Two of the four guide wheels on an actuator's carriage must be adjustable toward the beam, by at least 0.5 mm either way, to take out play. This part sits between the carriage plate and such a wheel and makes the adjustment. The plate is 6061-T6 aluminium, 3 mm thick with a 7.2 mm hole, whose lower edge is broken to 7.4 mm. The wheel's shim, 10 mm across with a 5.1 mm bore, lies 6 mm below the plate. An M5 screw with a 9 mm head runs through plate, part and wheel and is tightened to 2 N m, which clamps with about 2,000 N. The beam's side is 10.25 mm from the hole's centre, and a spanner must reach in from the side. Indoor use, 1,000 pieces a year.

A bore off centre shifts the wheel when the part is turned. Turning by spanner suggests hexagon bar: the flats come with the stock, and the collar is turned on it. I choose 8 mm bar in 303 stainless, which machines well and needs no coating.

The hexagon is 6 mm long and fills the gap. The collar is 7.15 mm across for the 7.2 mm hole and 2.5 mm long, so it stays below the plate's upper face and the screw clamps the plate itself.

The 5.05 mm bore is drilled and reamed 0.7 mm off centre, which gives 0.7 mm either way. This leaves 0.35 mm of wall at the collar's thin side; a throw of 1 mm would leave 0.05.

Around the hole's broken edge the hexagon keeps about 12 mm² of face. The clamp presses there with some 160 MPa, which the plate's 6061-T6 bears, since it yields at about 275 MPa, but a soft aluminium would not. The lower corners are taken off at 45°, down to an 8.2 mm face on the shim. A shallow dot marks the thick side, so the setting can be read.

The part in FreeCAD (millimetres):

```python
"""Eccentric spacer."""

import math

import FreeCAD as App
import Part
from FreeCAD import Vector

ECCENTRIC_HOLE = 7.2
WHEEL_SPACER_L = 6
ECCENTRIC_AF = 8
ECCENTRIC_THROW = 0.7
ECCENTRIC_BORE = 5.05
ECCENTRIC_FACE = 8.2  # the face that bears on the shim
ECCENTRIC_MARK = (1.5, 0.4)  # diameter, depth
COLLAR_D = ECCENTRIC_HOLE - 0.05
COLLAR_L = 2.5
COLLAR_LEAD = 0.2

# for an 8 mm spanner
corner_r = ECCENTRIC_AF / 2 / math.cos(math.radians(30))
points = [
    Vector(corner_r * math.cos(math.radians(60 * i)), corner_r * math.sin(math.radians(60 * i)), -WHEEL_SPACER_L)
    for i in range(6)
]
hexagon = Part.Face(Part.makePolygon(points + points[:1])).extrude(Vector(0, 0, WHEEL_SPACER_L))

# takes the hexagon's corners off at 45 degrees
cone = Part.makeCone(
    ECCENTRIC_FACE / 2, ECCENTRIC_FACE / 2 + WHEEL_SPACER_L, WHEEL_SPACER_L, Vector(0, 0, -WHEEL_SPACER_L)
)
eccentric = hexagon.common(cone)

collar = Part.makeCylinder(COLLAR_D / 2, COLLAR_L)
top_edges = [e for e in collar.Edges if abs(e.CenterOfMass.z - COLLAR_L) < 1e-6]
collar = collar.makeChamfer(COLLAR_LEAD, top_edges)
eccentric = eccentric.fuse(collar).removeSplitter()

bore = Part.makeCylinder(
    ECCENTRIC_BORE / 2, WHEEL_SPACER_L + COLLAR_L + 2, Vector(0, ECCENTRIC_THROW, -WHEEL_SPACER_L - 1)
)
# marks the thick side
mark = Part.makeCylinder(
    ECCENTRIC_MARK[0] / 2,
    ECCENTRIC_MARK[1] + 1,
    Vector(0, -ECCENTRIC_AF / 2 - 1, -WHEEL_SPACER_L / 2),
    Vector(0, 1, 0),
)
eccentric = eccentric.cut(bore).cut(mark)

result = eccentric
Part.show(result)
```
